Spring force has to reach the right side of a processor cold plate through this part; 2,000 a year, in dry air. Datum: plate centre, level with its ears' upper face; x right, y rearward, z up, in mm.

- Two 4 mm shoulder screws at (48.5, ±44.5), heads at z = 10. Under each a spring, 8 outside and 11 long, pushes down with 190 N. A clip on the screw must meet the part at z = −2 when the screw rises.
- Supports: the top of a 10.6 square post, z = 7.5, at (37.5, −44.5), and the ear itself, z = 0, at (48.5, 21.5). An M3 screw passes down through each.
- A flat sheet lies on top at z = 10. Its slot, which runs out to x = 49 from y = −28 to 12, stays clear.
- A 3 mm guide pin at (52, 27.5) locates the part, which lifts off upward.
- The plate's cover ends at x = 43, the available room at x = 62.5.

The rear spring overhangs its support by 23, so this is a beam first. By moments, the rear support takes 190 x 89 / 66 = 256 N.

I mill it from 6061-T6 aluminium and anodise it black. A flat top 2.5 thick lies level at z = 10, and a rib 3 wide fills the 7.5 below it. Between the supports the top narrows to 3.5 over the rib. Just in front of the rear boss the moment is about 4,000 N·mm and the stress about 80 MPa, well inside the alloy's strength.

Each spring stands in a 10 mm cup, bored 8.3, whose floor at z = −1 gives it its length of 11. The cup ends at z = −2 for the clip. A boss at the rear reaches down to the ear.

The guide pin enters a 3.2 slot, open to the outside, which locates it along y and stops it from moving outward.

CAD program (CadQuery, mm):

```python
"""Right bracket."""

import math

import cadquery as cq

CHIP_H = 4.3
PAD_T = 0.2
BASE_T = 5
COVER_W = 86
COVER_L = 78
M3_CLEAR = 3.4
PLAY = 0.2
FRAME_X = 55
SLOT_FRONT = -28
GUIDE_X = 52
GUIDE_Y = 27.5
MOUNT_X = 48.5
MOUNT_Y = 44.5
POST_X = 37.5
POST_Y = 21.5
POST_W = 10.6
POST_H = 7.5
LUG_W = 11
LUG_T = 2.5
LUG_R = 3
TAB_BACK = 1.5
RIB_W, RIB_R, CUP_D, CUP_BORE, CUP_DROP, CUP_FLOOR, PIN_SLOT_W = 3, 2.2, 10, 8.3, 2, 1, 3.2
SHOULDER_D = 4
BREAK = 0.3
HALF_W, HALF_L = COVER_W / 2, COVER_L / 2
Z_BASE = CHIP_H + PAD_T
Z_SPLIT = Z_BASE + BASE_T
Z_FRAME = Z_SPLIT + POST_H + LUG_T
Z_CUP = Z_SPLIT - CUP_DROP + CUP_FLOOR
SIDES = (-1, 1)
POSTS, CUPS = [(POST_X, -MOUNT_Y), (MOUNT_X, POST_Y)], [(MOUNT_X, j * MOUNT_Y) for j in SIDES]


def corners(body, *points):
    return body.edges("|Z").filter(
        lambda e: any(math.hypot(e.Center().x - x, e.Center().y - y) < 0.01 for x, y in points)
    )


# round the host's guide pin of 3
pin_slot = (
    cq.Workplane("XY")
    .center(FRAME_X, GUIDE_Y)
    .slot2D(2 * (FRAME_X - GUIDE_X) + PIN_SLOT_W, PIN_SLOT_W)
    .extrude(POST_H + LUG_T)
)

inner, outer, end, tab = HALF_W + PLAY, MOUNT_X + LUG_W / 2, MOUNT_Y + LUG_W / 2, POST_X - POST_W / 2
spine, bays = MOUNT_X + CUP_D / 2 - RIB_W, (POST_Y - LUG_W / 2, SLOT_FRONT - PLAY)
lugs = (
    cq.Workplane("XY", origin=(0, 0, POST_H))
    .polyline([
        (tab, -end + TAB_BACK), (inner - TAB_BACK, -end + TAB_BACK), (inner, -end), (outer, -end), (outer, end), (inner, end),
        (inner, bays[0]), (spine, bays[0]), (spine, bays[1]), (inner, bays[1]), (inner, -HALF_L - PLAY), (tab, -HALF_L - PLAY),
    ])
    .close()
    .extrude(LUG_T)
)
lugs = corners(lugs, (outer, -end), (outer, end), (inner, end)).fillet(LUG_R)
lugs = corners(
    lugs, (spine, bays[0]), (spine, bays[1]), (inner, -HALF_L - PLAY), (inner - TAB_BACK, -end + TAB_BACK)
).fillet(RIB_R)
lugs = lugs.faces(">Z").edges().chamfer(BREAK)

# it passes outside the slot of the sheet on top and inside the guide pin
cup_r = CUP_D / 2
left, right = MOUNT_X - cup_r, MOUNT_X + cup_r
reach = math.sqrt(cup_r**2 - (cup_r - RIB_W) ** 2)
rib = (
    cq.Workplane("XY")
    .moveTo(right, -MOUNT_Y)
    .lineTo(right, POST_Y)
    .threePointArc((MOUNT_X, POST_Y + cup_r), (left + RIB_W, POST_Y + reach))
    .lineTo(left + RIB_W, MOUNT_Y - reach)
    .threePointArc((right, MOUNT_Y), (left, MOUNT_Y))
    .lineTo(left, POST_Y)
    .threePointArc((MOUNT_X, POST_Y - cup_r), (right - RIB_W, POST_Y - reach))
    .lineTo(right - RIB_W, -MOUNT_Y + reach)
    .threePointArc((left, -MOUNT_Y), (right, -MOUNT_Y))
    .close()
    .extrude(POST_H)
    .edges("|Z")
    .filter(lambda e: abs(e.Center().x - MOUNT_X) < RIB_W)
    .fillet(RIB_R)
)

cups = cq.Workplane("XY", origin=(0, 0, -CUP_DROP)).pushPoints(CUPS).circle(CUP_D / 2).extrude(CUP_DROP)

bracket = (
    lugs.cut(pin_slot)
    .union(rib)
    .union(cups)
    .faces(">Z")
    .workplane(origin=(0, 0, 0))
    .pushPoints(POSTS)
    .hole(M3_CLEAR)
    # the load springs stand in these cups
    .pushPoints(CUPS)
    .cboreHole(SHOULDER_D + 2 * PLAY, CUP_BORE, Z_FRAME - Z_CUP)
)

result = bracket
```
